Three of these tie together the two upper side rails of a small outdoor robot's frame, and one of them also steadies a tall sensor mast. Three are needed a year.

- The side rails are 30 mm high, and their inner faces are 464 mm apart.
- An M8 screw comes through each side rail on its axis, and 18 mm of thread stands out past the inner face.
- A sheet deck lies across the top, flush with the side rails.
- On the middle rail, a clamp presses the 30 mm wide mast against the front face at mid-length. It is drawn up by two M6 screws, 60 mm apart, at mid-height.
- A kerb shock puts about 400 N on that face, level and at mid-length.
- The lab will add brackets later at places not yet known.

Later brackets at unknown places ask for a slot on every face, so I take stock 30 x 30 mm slotted profile in 6063-T6. It is level with the side rails, so the deck lies flat, and the mast clamp's M6 nuts go into the front slot without drilling.

The piece is sawn to 464 mm. Its 6.8 mm core is the right bore for M8, so each end only needs tapping, 22 mm deep for the 18 mm of screw. There is nothing else to machine, and the three are alike.

The mast's 400 N at mid-span gives 400 × 464 / 4 = 46 N m. With a section modulus of about 2.5 cm³ that is 19 MPa, a small part of the alloy's strength. One screw at each end leaves the rail free to turn until it is tight, so it has to be squared up at assembly.

CAD program (build123d, mm):

```python
"""Upper cross rail."""

import math
from build123d import *

WALL = 3  # of the robot's plastic shell, not of this rail
BAND_TOP = 271
BLOCK_Z = (310, 430)  # heights of the cross holes in the uprights
PROFILE, SLOT, SLOT_LIP, SLOT_DEPTH, SLOT_WIDE, SLOT_FLOOR, CORE_D = 30, 8.2, 2.2, 8, 16.5, 11, 6.8  # stock slot 8 profile, whose core takes M8
END_TAP, HEAD_BORE = 22, 13.5
HALF = PROFILE / 2
RAIL_X, RAIL_FRONT, POST_X, POST_Y, TOP_Z = 168, -160, 247, (23, 467), 505
CROSS_Z = BAND_TOP - WALL - HALF
MAST_Y, MAST_TOP = 160, 1215
TOP_CROSS_Y = (POST_Y[0] + PROFILE, MAST_Y + PROFILE, POST_Y[1] - PROFILE)
AXLE_Y = 415
CASE_BOLTS = (-24, 0, 24)
MONITOR = (292, 18, 134)
X, Y, Z = Vector(1, 0, 0), Vector(0, 1, 0), Vector(0, 0, 1)
SIDES = (1, -1)
BASE = (Align.CENTER, Align.CENTER, Align.MIN)
CLEAR = {3: 3.4, 4: 4.5, 5: 5.5, 6: 6.6, 8: 9}
PITCH = {3: 0.5, 4: 0.7, 5: 0.8, 6: 1, 8: 1.25, 10: 1.5, 12: 1.75}


def sin(angle):
    return math.sin(math.radians(angle))


def cos(angle):
    return math.cos(math.radians(angle))


def tan(angle):
    return math.tan(math.radians(angle))


def outline(corners):
    """A flat face through corners (x, y) or (x, y, radius)."""
    points = [Vector(*c[:2]) for c in corners]
    arcs = []
    for k, corner in enumerate(corners):
        p, radius = points[k], corner[2] if len(corner) > 2 else 0
        a, b = (points[k - 1] - p).normalized(), (points[(k + 1) % len(points)] - p).normalized()
        half = a.get_angle(b) / 2
        back = radius / tan(half)
        arcs.append((p + a * back, p + (a + b).normalized() * (radius / sin(half) - radius), p + b * back) if radius else (p,))
    edges = []
    for before, arc in zip(arcs[-1:] + arcs, arcs):
        if (arc[0] - before[-1]).length > 1e-6:
            edges.append(Edge.make_line(before[-1], arc[0]))
        if len(arc) > 1:
            edges.append(Edge.make_three_point_arc(*arc))
    face = Face(Wire(edges))
    return face if face.normal_at().Z > 0 else -face


def chamfered(section):
    """The points (r, z) of a half section whose corners are (diameter, z) or (diameter, z, chamfer)."""
    corners, points = [Vector(c[0] / 2, c[1]) for c in section], []
    for k, p in enumerate(corners):
        size = section[k][2] if len(section[k]) > 2 else 0
        points += [p + (q - p).normalized() * size for q in (corners[k - 1], corners[(k + 1) % len(corners)])] if size else [p]
    return [(p.X, p.Y) for p in points]


def half_section(section):
    return Plane.XZ * outline(chamfered(section))


def boss(points, way, d, length, mode=Mode.ADD):
    """A cylinder from each point."""
    with Locations(*[Plane(p, z_dir=way) for p in points]):
        Cylinder(d / 2, length, align=BASE, mode=mode)


def holes(points, way, d, depth):
    boss(points, way, d, depth, Mode.SUBTRACT)


def drilled(at, way, d, depth, **more):
    """A hole for the jig: depth is that of its full diameter."""
    return dict(at=tuple(Vector(at)), along=tuple(way), d=d, depth=depth, **more)


def tapped(at, way, size, depth):
    return drilled(at, way, size - PITCH[size], depth + 3 * PITCH[size], tap=size, tap_depth=depth)


def drill(jig):
    """Cuts the jig's holes, all of one size at a time."""
    sizes = {}
    for hole in jig:
        sizes.setdefault((hole["d"], hole["depth"], hole.get("tap"), hole.get("ream")), []).append(hole)
    for (d, depth, tap, ream), alike in sizes.items():
        first, bore = alike[0], ream or d
        mouth = [(tap, first["tap_depth"]), (tap, 0)] if tap else [(bore, 0)]
        if "countersink" in first:
            mouth = [(d, (first["countersink"] - d) / 2), (first["countersink"], 0)]
        section = [(0, 0), (0, depth + bore / 2 / tan(59)), (bore, depth), *([(bore, first["tap_depth"])] if tap else []), *mouth]
        with Locations(*[Plane(hole["at"], z_dir=hole["along"]) for hole in alike]):
            add(Solid.revolve(half_section(section), 360, Axis.Z), mode=Mode.SUBTRACT)


def profile_corners():
    root = HALF - SLOT_DEPTH
    half = [(HALF, SLOT / 2), (HALF - SLOT_LIP, SLOT / 2), (HALF - SLOT_LIP, SLOT_WIDE / 2), (root + (SLOT_WIDE - SLOT_FLOOR) / 2, SLOT_WIDE / 2), (root, SLOT_FLOOR / 2)]
    side = [(HALF, -HALF, 2), *((x, -y, 0) for x, y in half), *((x, y, 0) for x, y in half[::-1])]
    return [(round(x * cos(a) - y * sin(a), 3), round(x * sin(a) + y * cos(a), 3), r) for a in (0, 90, 180, 270) for x, y, r in side]


def sunk(at, way):
    """An M6 screw across a profile, its head let through the lips onto the slot's floor."""
    return [drilled(at, way, CLEAR[6], PROFILE + 1), drilled(at, way, 10.5, SLOT_LIP + 0.8)]


def tapped_core(at, way):
    return dict(tapped(at, way, 8, END_TAP), d=CORE_D)


def tapped_ends(way, start, end):
    return [tapped_core(way * start, way), tapped_core(way * end, -way)]


CROSS_HALF, MONITOR_HALF, FRAME_MID = POST_X - HALF, MONITOR[0] / 2 + 2, sum(POST_Y) / 2
MEMBERS = {  # axis, start, end, holes
    "Long rail": ("Y", RAIL_FRONT, POST_Y[1] + HALF, [h for y in CASE_BOLTS for h in sunk((0, AXLE_Y + y, HALF), -Z)]),
    "Lower cross rail": ("X", -CROSS_HALF, CROSS_HALF, [h for s in SIDES for h in sunk((s * RAIL_X, 0, HALF), -Z)] + tapped_ends(X, -CROSS_HALF, CROSS_HALF)),
    "Upper cross rail": ("X", -CROSS_HALF, CROSS_HALF, tapped_ends(X, -CROSS_HALF, CROSS_HALF)),
    "Upright": ("Z", CROSS_Z - HALF, TOP_Z - HALF, [*(drilled((HALF, 0, z), -X, CLEAR[5], PROFILE + 1) for z in BLOCK_Z), tapped_core((0, 0, TOP_Z - HALF), -Z)]),
    "Side rail": ("Y", POST_Y[0] - FRAME_MID - HALF, POST_Y[1] - FRAME_MID + HALF, []),
    "Mast": ("Z", CROSS_Z - HALF, MAST_TOP, []),
    "Monitor bar": ("X", -MONITOR_HALF, MONITOR_HALF, sunk((0, HALF, 0), -Y) + tapped_ends(X, -MONITOR_HALF, MONITOR_HALF)),
}
SIDE_RAIL_HOLES = sorted({s * (y - FRAME_MID) for y in TOP_CROSS_Y for s in SIDES})
COUNTERBORES = {  # for the M8 frame screws, flat on the slot's floor: the face, and the places along the member
    "Upright": [("X", [CROSS_Z])],
    "Side rail": [("Z", [y - FRAME_MID for y in POST_Y]), ("X", SIDE_RAIL_HOLES)],
}
name = "Upper cross rail"

axis, start, end, jig = MEMBERS[name]
ways = {"X": X, "Y": Y, "Z": Z}
with BuildPart() as bar:
    with BuildSketch({"X": Plane.YZ, "Y": Plane.ZX, "Z": Plane.XY}[axis].offset(start)):
        add(outline(profile_corners()))
        Circle(CORE_D / 2, mode=Mode.SUBTRACT)
    extrude(amount=end - start)
    drill(jig)
    for face, places in COUNTERBORES.get(name, ()):
        mouths = [ways[face] * HALF + ways[axis] * place for place in places]
        holes(mouths, -ways[face], CLEAR[8], PROFILE)
        holes(mouths, -ways[face], HEAD_BORE, SLOT_DEPTH)

result = bar.part
```
